Four upright channels carry the shelves of an incubator and lift out for cleaning. Each stands on a seat that takes its weight. Two of these parts keep it against the side wall.

- **Wall:** 1 mm stainless 304, which must not be pierced.
- **Upright:** 24 mm wide, 22 mm inside, open toward the wall. Its front is 1 mm thick, with the outer face 12 mm from the wall.
- **Notches in that front:** 14.6 mm wide, running from 9 to 21 mm and from 549 to 561 mm above the seat.
- **Removal:** up 9 mm, then straight away from the wall, without tools.
- **Load:** four shelves press down with 38 N each, 8.5 mm inboard of the upright's face, and tip it off the wall.
- **Surroundings:** wet air at 10 to 50 °C, wiped with 70% ethanol.
- **Quantity:** eight per cabinet, 24,000 a year.

At 24,000 a year a small bent hook pays for a progressive die. It is stamped from 1 mm stainless 304 and welded to the wall, which stays unpierced.

The strip has three legs: a foot 18 mm down the wall, a step out through the notch, and a lip 8 mm up in front of the upright. The step sits 1 mm below the notch's upper edge, so the weight stays on the seat. The lip's inner face is 13 mm from the wall, which gives the upright 1 mm of play.

Raised by 9 mm, the notch clears the lip by 2 mm above and the step by 1 mm below, and the upright comes straight off.

The hook is 14 mm wide, so the 14.6 mm notch also holds the upright sideways. At the lower place, the foot ends 2 mm above the seat.

The load is light: 4 × 38 N × 8.5 mm / 560 mm = 2.3 N at the upper hook.

CAD program (OpenSCAD, mm):

```openscad
// Hanger. z = 0 is the wall and +y is up; y = 0 is the step's upper face,
// 20 mm above the seat at the lower place and 560 mm at the upper.

$fn = 96;

T = 1;
UPRIGHT_D = 12;
BEND_R = T; // inside of the bends
BACK = 18;
FRONT = 8;

width = 14;

function arc(centre, r, from, to) =
    let (n = $fn / 4)
    [for (i = [0:n]) let (a = from + (to - from) * i / n) centre + r * [cos(a), sin(a)]];

// The bent strip, seen along x.
module profile() {
    low = [-T - BEND_R, T + BEND_R];
    high = [BEND_R, UPRIGHT_D + T - BEND_R];
    polygon(concat(
        [[-BACK, 0]],
        arc(low, BEND_R + T, -90, 0),
        arc(high, BEND_R, 180, 90),
        [[FRONT, UPRIGHT_D + T], [FRONT, UPRIGHT_D + 2 * T]],
        arc(high, BEND_R + T, 90, 180),
        arc(low, BEND_R, 0, -90),
        [[-BACK, T]]
    ));
}

rotate([90, 0, 90])
    linear_extrude(width, center = true)
        profile();
```
